Could you design the lid for a motor's connector box? The box has a flat sloping face, 94 mm long, 52 mm wide at its low front end and 50.5 at the top. It rises at 40° to the motor's top. A flat gasket lies between, 0.85 mm thick when squeezed and about 5 mm wide.

Two M4 threads in the box are 43 mm apart, 38 mm up the slope from the front edge, square to the face. The gasket passes them on the inside. Nothing else holds the lid.

The leads bend from upright to level inside and stand out of the face by up to 15 mm, near the middle, about 54 mm up the slope. They need slack on top of that, and must not be pinched. The live parts inside run on 400 V three-phase from the motor's drive, so the lid must be earthed through its screws. IP65 in coolant mist; 3,000 a year.

The leads stand out of the joint, so a flat plate will not close the box. I give the lid a hood and die cast it in A380, which forms rim, hood and screw bosses in one shot and conducts to earth through the screws, if their seats are kept free of paint.

The rim follows the box's face and is 8 mm thick along the sides. Its front and top ends are bevelled, which leaves about 4 mm at the top edge. With only two screws it has to press the gasket far from them, and that depth makes it stiff. Within that rim it is hollowed to 3.5 mm.

The hood rises to 35 mm with 3 mm walls, so there is room up to 32 mm over the joint: the leads' 15 mm and as much again for slack. Its ends slope, which keeps it low toward the front and the top of the box.

Each screw has a low boss and a scallop in the hood's side for head and driver. The scallop thins the hood's wall to 1.8 mm there, which A380 still fills. The 2° draft lets the part leave the die along the screws' direction.

The model, in CadQuery:

```python
"""Connector lid."""

import math
import cadquery as cq

BOX_W = 52
BOX_FRONT_H = 5
BOX_H = 65.5
BOX_SLOPE = 40
BOX_DRAFT = 0.6
SLOPE_L = (BOX_H - BOX_FRONT_H) / math.sin(math.radians(BOX_SLOPE))
SLOPE_TOP_W = BOX_W - 2 * SLOPE_L * math.cos(math.radians(BOX_SLOPE)) * math.tan(math.radians(BOX_DRAFT))
LID_T = 8
LID_WALL = 3
LID_DRAFT = 2
HOOD_W = 37
HOOD_H = 35
HOOD_FOOT = (10.5, 87)  # along the slope
HOOD_TOP = (35.5, 52.5)
LID_SCREWS = (43, 38)  # apart, and along the slope
LID_BOSS = (7.4, 2)
LID_NOSE = 0.6  # keeps the lid flush with the base
SCREWS = {3: (5.5, 2.5, 0.5, 2.5, 3.4), 4: (7, 3, 0.7, 3.3, 4.5), 5: (8.5, 4, 0.8, 4.2, 5.5), 6: (10, 5, 1, 5, 6.6), 8: (13, 6, 1.25, 6.8, 9), 10: (16, 8, 1.5, 8.5, 11)}
CAST_R = 0.8  # inside corners of the die castings


def tan(degrees):
    return math.tan(math.radians(degrees))


LID_HOLES = [(i * LID_SCREWS[0] / 2, LID_SCREWS[1]) for i in (-1, 1)]


def slope_outline():
    """The base's sloping face, which the lid and its gasket follow."""
    return cq.Workplane("XY").polyline([(BOX_W / 2, 0), (SLOPE_TOP_W / 2, SLOPE_L), (-SLOPE_TOP_W / 2, SLOPE_L), (-BOX_W / 2, 0)]).close()


def hood(inset, foot):
    """The lid's hood from z = foot, or the room in it."""
    rise, top = HOOD_H - LID_T, HOOD_H - inset
    leans = [(b - a) / rise for a, b in zip(HOOD_FOOT, HOOD_TOP)]
    sections = []
    for z in (foot, top):
        front, back = (y + lean * (z - LID_T) + way * inset * math.hypot(1, lean) for y, lean, way in zip(HOOD_FOOT, leans, (1, -1)))
        width = HOOD_W - 2 * inset - 2 * (z - LID_T) * tan(LID_DRAFT)
        sections.append(cq.Workplane("XY", origin=(0, (front + back) / 2, z)).rect(width, back - front).val())
    return cq.Workplane(obj=cq.Solid.makeLoft(sections, True)).edges("not <Z").fillet(1.5)


def cones(z, bottom_r, top_r, height):
    """A cone at each lid screw, standing on z."""
    cone = cq.Solid.makeCone(bottom_r, top_r, height)
    return cq.Workplane("XY", origin=(0, 0, z)).pushPoints(LID_HOLES).eachpoint(lambda loc: cone.moved(loc), True)


def lid_outside():
    # The rim's ends stand upright and lie level on the motor.
    profile = (
        cq.Workplane("YZ")
        .polyline([(LID_NOSE, 0), (SLOPE_L + 1, 0), (SLOPE_L + 1, LID_T - 6 * tan(BOX_SLOPE)), (SLOPE_L - 5, LID_T), (LID_NOSE + (LID_T - 1) * tan(BOX_SLOPE), LID_T),
                   (LID_NOSE + 0.1, 1)])
        .close()
        .extrude(BOX_W, both=True)
    )
    outside = slope_outline().extrude(LID_T, taper=LID_DRAFT).intersect(profile).union(hood(0, LID_T - 1))
    rim_top = [face for face in outside.faces("|Z").vals() if face.innerWires()][0]
    outside = outside.newObject(rim_top.innerWires()[0].Edges()).fillet(CAST_R)
    outside = outside.union(cones(LID_T, LID_BOSS[0] / 2, LID_BOSS[0] / 2 - 0.15, LID_BOSS[1]))
    # A scallop over each screw
    return outside.cut(cones(LID_T + LID_BOSS[1], 4.2, 5.2, HOOD_H - LID_T))


def lid_room():
    depth = LID_T - LID_WALL - 0.5
    plan = (
        cq.Sketch()
        .push([(0, (SLOPE_L + 3) / 2)])
        .rect(BOX_W - 9, SLOPE_L - 13)
        .reset()
        .push([(x + math.copysign(3, x), y) for x, y in LID_HOLES])
        .slot(6, 11, mode="s")
        .reset()
        .vertices("<X or >X")
        .fillet(2)
        .reset()
    )
    room = cq.Workplane("XY").placeSketch(plan).extrude(depth, taper=5).faces(">Z").edges().fillet(CAST_R)
    return room.union(hood(LID_WALL, depth - 0.5))


screw_holes = cq.Workplane("XY").pushPoints(LID_HOLES).circle(SCREWS[4][4] / 2).extrude(LID_T + LID_BOSS[1])
lid = lid_outside().cut(lid_room()).cut(screw_holes)

result = lid
```
